- Holds a plastic wear strip behind a mast tube, so that a drill slide cannot lift off the mast.
- Datum: the middle of the slide's shoe plate, which is 20 mm thick and 100 mm high. Two M10 bolts go into its edge, 30 mm above and below mid height.
- Strip: 15 mm thick, 100 mm high, from 11 to 61 mm inboard of the datum.
- Mast tube: its outer side lies 30 mm inboard, and it reaches well past the strip. The strip rubs on its back.
- Load: up to 2 kN from the strip, away from the mast, when a drill rod sticks.
- The part comes off to change strips or shims.
- Stone dust, rain. Four a rig, 240 a year.

The strip pushes about 45 mm inboard of the bolts, so this is a short, wide cantilever. At 12 mm thick and 100 mm high, less two 11 mm holes, 2 kN gives 91 N m and about 49 MPa at the bolt line. Stiffness matters as much, because any bending adds to the slide's play.

It is a flat laser-cut rectangle, painted, 79 mm deep: it backs the strip over its whole 61 mm reach and runs 18 mm outboard of the bolts. There it covers the shoe plate's edge, whose outer corner, 10 mm from the bolts, is the heel it pries against.

Two 6.6 mm holes for the strip's M6 screws lie 22 mm inboard. That is 8 mm outside the mast tube, so the screws never meet the rubbing face, however far the strip wears. Being symmetrical top to bottom, one part fits both sides of the mast.

The model, in CadQuery:

```python
"""Keeper."""

import cadquery as cq

CLEAR = {5: 5.5, 6: 6.6, 8: 9, 10: 11, 12: 13, 16: 17, 20: 21}
SHIM_T = 1  # packs of thin leaves that take up welding tolerances and wear, each drawn as one
SHOE_LENGTH = 100
SHOE_T = 20
PAD_WIDTH = 50
PAD_SCREW_V = 25
KEEPER_BOLT_V = 30
KEEPER_T = 12
STRIP_SCREW_U = -22
STRIP_EDGE = -SHOE_T / 2 - SHIM_T


def keeper_plate(reach, thickness):
    return (
        cq.Workplane("XY", origin=(-reach, 0, 0))
        .box(reach + SHOE_T / 2 + 8, SHOE_LENGTH, thickness, centered=(False, True, False))
        .faces(">Z")
        .workplane(origin=(0, 0, 0))
        .pushPoints([(0, -KEEPER_BOLT_V), (0, KEEPER_BOLT_V)])
        .hole(CLEAR[10])
    )


keeper = (
    keeper_plate(PAD_WIDTH - STRIP_EDGE, KEEPER_T)
    .faces(">Z")
    .workplane(origin=(0, 0, 0))
    .pushPoints([(STRIP_SCREW_U, -PAD_SCREW_V), (STRIP_SCREW_U, PAD_SCREW_V)])
    .hole(CLEAR[6])
)

result = keeper
```
